This bracket joins a drone's landing leg to the underside of its lower deck. There are two per craft, so 1,000 a year.

Datum: the point where the leg's axis meets the deck's underside. The leg is a carbon tube, 16 outside and 14 inside, leaning 18 degrees from square, outward as it goes down. Its top end lies 3.5 mm from the datum along the axis. A 3.1 mm hole crosses it 13 mm from the datum, square to the plane of the lean, for an M3 x 30 bolt and lock nut.

The deck is 1.6 mm thick. It has four 2.7 mm holes for M2.5 x 6 screws from above, at ±11 mm in the direction of the lean and ±13.5 mm across it.

A hard landing pushes up with 25.5 N at the skid, 81 mm outboard of the datum. The leg must come out for repair. Wet, muddy use.

The landing load makes 25.5 N x 81 mm = 2.1 N m at the deck. Over the 22 mm between screw rows that is 94 N, or 47 N a screw. Bare plastic threads would wear with repairs, so the 4.5 mm flange takes brass heat-set inserts in 3.5 mm holes.

At 1,000 a year I mould it in PA6-GF30. The mould opens along the leg's axis, so the socket draws cleanly although the flange is tilted by 18 degrees. The leg's seat and five holes are drilled afterwards: a drafted seat would not grip a straight tube, and the holes don't lie along the draw.

The socket is 21 mm outside, with 2.5 mm of wall at its mouth. A ledge stops the tube 3.5 mm short of the deck. One slit, 13 mm long, lets the cross bolt draw the socket tight. The bolt bears on two flat pads about 24 mm apart, which leaves room for the lock nut. A gusset stiffens the inner side.

The model, in CadQuery:

```python
"""Leg bracket. Z is the leg's axis, and the origin lies on the plate's underside."""

import math
import cadquery as cq

DRAFT = 1
SEAT_DRAFT = 0.6
INSERT_HOLE = 3.5
SPLAY = 18
LEG_D = 16
LEG_BORE = 14
SOCKET_D, SOCKET_L, LEDGE, BOLT_DROP, BOLT_FACE = 21, 21, 3.5, 13, 12
FLANGE, FLANGE_T, FLANGE_HOLES = (32, 37), 4.5, (22, 27)
SLIT_W = 1.2
SLIT_L = 14


def tan(degrees):
    return math.tan(math.radians(degrees))


drilled = True

splay = math.radians(SPLAY)
seat = cq.Plane(
    origin=(0, 0, 0),
    xDir=(math.cos(splay), 0, -math.sin(splay)),
    normal=(math.sin(splay), 0, math.cos(splay)),
)
high = 8

flange = (
    cq.Workplane("XY", origin=(0, 0, high))
    .placeSketch(cq.Sketch().rect(*FLANGE).vertices().fillet(5))
    .extrude(-2.5 * high, taper=DRAFT)
    .intersect(cq.Workplane(seat).workplane(offset=-FLANGE_T).rect(100, 100).extrude(50))
)
socket = (
    cq.Workplane("XY", origin=(0, 0, -SOCKET_L))
    .circle(SOCKET_D / 2)
    .extrude(SOCKET_L + high, taper=-DRAFT)
)
# pads for the cross bolt, and a gusset on the inner side
pads = (
    cq.Workplane("XY", origin=(0, 0, 2))
    .rect(8.5, 2 * (BOLT_FACE + (BOLT_DROP + 2) * tan(SEAT_DRAFT)))
    .extrude(1 - SOCKET_L, taper=SEAT_DRAFT)
)
gusset = (
    cq.Workplane("XY", origin=(0, 0, -SOCKET_L + 3))
    .rect(SOCKET_D - 1, 2.5)
    .workplane(offset=SOCKET_L + 1)
    .moveTo(-2.5, 0)
    .rect(SOCKET_D + 4, 3.3)
    .loft()
)
bracket = (
    flange.union(socket)
    .union(pads)
    .union(gusset)
    .cut(cq.Workplane(seat).rect(100, 100).extrude(50))
)

bore, throat = LEG_D / 2, LEG_BORE / 2 - 0.5
mouth, foot = (bore, bore) if drilled else (bore - 0.2, bore - 0.4)  # the seat is moulded with draft, and drilled straight
bracket = bracket.cut(
    cq.Workplane("XZ")
    .polyline([
        (0, high),
        (0, -SOCKET_L),
        (bore + 0.5, -SOCKET_L),
        (mouth, -SOCKET_L + 0.5 + bore - mouth),
        (foot, (bore - foot) * tan(31) - LEDGE),
        (throat, (bore - throat) * tan(31) - LEDGE),
        (throat - 0.3, high),
    ])
    .close()
    .revolve(360, (0, 0, 0), (0, 1, 0))
)

# the slit that the cross bolt draws shut
bracket = bracket.cut(
    cq.Workplane("XY", origin=(0, 0, -SOCKET_L))
    .moveTo(SOCKET_D / 2, 0)
    .rect(SOCKET_D, SLIT_W + 0.4)
    .extrude(SLIT_L - 1, taper=SEAT_DRAFT)
)

if drilled:
    bracket = bracket.cut(
        cq.Workplane(seat)
        .rarray(*FLANGE_HOLES, 2, 2)
        .circle(INSERT_HOLE / 2)
        .extrude(-FLANGE_T - 1)
    ).cut(
        cq.Workplane("XZ", origin=(0, 0, -BOLT_DROP))
        .circle(1.6)
        .extrude(BOLT_FACE, both=True)
    )

result = bracket
```
